- Lies on a flat aluminium vacuum table, 380 by 400 mm, and evens out the pressure when a head presses a thin plastic sheet on it with up to 450 N.
- Datum: the table's middle, y to the rear. The sheet covers ±160 by ±180 mm; its liner has a tab that reaches 29 mm further to the front and is not pressed.
- Suction holes of 0.8 mm in the table, every 20 mm, from −140 to 140 in x and −160 to 160 in y. All must keep working.
- Three locating pins, 4 mm thick, at (−162, 0), (−100, 182) and (100, 182). They stand 4 mm above the table on springs, with a stroke of 2.5 mm, and the head presses them in.
- Twelve sunk M4 cap screws with 7 mm heads, at x ±181 with y ±60 and ±180, and at x ±54 with y ±191. A key must reach them.
- The pressing face is at 50 °C.
- 10 a year; it wears and gets replaced.

A soft layer is needed that gives under small unevenness but lets no air escape sideways. I choose closed-cell EPDM sponge, which bears the 50 °C, 2 mm thick, cut to the table's full outline and glued down. The pins then still stand 2 mm proud, enough to lay a 0.5 mm sheet against.

Each of the 255 suction holes gets a 2 mm hole in the sponge. Against 0.8 mm in the table, the facing can be glued 0.6 mm off and still cover none of them. The pins pass through 4.5 mm holes, 0.25 mm clear all round, so that they can sink 1.5 mm to the sheet's top under the head. They also guide the facing while it is glued, and must slide freely afterwards.

Over the screws I cut 7.5 mm holes, so the table can be opened without tearing the facing off. They all lie outside the sheet's area and leave no soft gap beneath it; only the liner's tab lies over the two in front.

A laser cuts outline and holes in one pass from flat sheet, with no die to pay for at ten a year. The sponge must be free of chlorine: neoprene or PVC would give off hydrogen chloride under the laser.

CAD program (build123d, mm):

```python
"""Film table facing."""

from functools import cache
from build123d import *

TABLE = (380, 400)
CARD = (320, 360, 0.5)  # the sheet, to which the pins are set; its liner has a tab of 29 in front
SPONGE_T, SPONGE_HOLE = 2, 2  # the facing's thickness, and its holes over the table's suction holes
SUCTION_PITCH = 20
SUCTION_HOLES = (15, 17)
LID_SCREW_XS, LID_SCREW_YS, LID_SCREW_IN = (-54, 54), (-180, -60, 60, 180), 9
SHEET_PIN_D = 4
SHEET_PIN_X = 100
CLEARANCE = {3: 3.4, 4: 4.5, 5: 5.5, 6: 6.6, 8: 9, 10: 11}
COUNTERBORE = {3: 6.5, 4: 7.5, 5: 9.5, 6: 11, 8: 15, 10: 18}
WAYS = {"+X": (0, 90, 0), "-X": (0, -90, 0), "+Y": (-90, 0, 0), "-Y": (90, 0, 0), "+Z": (0, 0, 0), "-Z": (180, 0, 0)}
DOWN = (Align.CENTER, Align.CENTER, Align.MAX)


def on(way, level, points):
    """Places on a face that looks this way; points give the other two coordinates, in the order x, y, z."""
    k = "XYZ".index(way[1])
    return [Location((*p[:k], level, *p[k:]), WAYS[way]) for p in points]


def both(off, mid=0):
    return (mid - off, mid + off)


def grid(us, vs):
    return [(u, v) for u in us for v in vs]


def pair(off, y=0):
    return grid(both(off), [y])


def row(pitch, count, mid=0):
    return [mid + pitch * (k - (count - 1) / 2) for k in range(count)]


def lid_holes(size):
    return grid(both(size[0] / 2 - LID_SCREW_IN), LID_SCREW_YS) + grid(LID_SCREW_XS, both(size[1] / 2 - LID_SCREW_IN))


SUCTION_XS, SUCTION_YS = [row(SUCTION_PITCH, count) for count in SUCTION_HOLES]
SHEET_PINS = [(-(CARD[0] + SHEET_PIN_D) / 2, 0), *pair(SHEET_PIN_X, (CARD[1] + SHEET_PIN_D) / 2)]


def drill(d, places, depth):
    with Locations(*places):
        Cylinder(d / 2, depth, align=DOWN, mode=Mode.SUBTRACT)


def plate(size, thickness, radius=2):
    with BuildSketch() as outline:
        RectangleRounded(size[0], size[1], radius)
    extrude(outline.sketch, amount=thickness)


@cache
def make_table_facing():
    with BuildPart() as facing:
        plate(TABLE, SPONGE_T, 3)
        drill(SPONGE_HOLE, on("+Z", SPONGE_T, grid(SUCTION_XS, SUCTION_YS)), SPONGE_T)
        drill(CLEARANCE[SHEET_PIN_D], on("+Z", SPONGE_T, SHEET_PINS), SPONGE_T)
        drill(COUNTERBORE[4], on("+Z", SPONGE_T, lid_holes(TABLE)), SPONGE_T)
    return facing.part


result = make_table_facing()
```
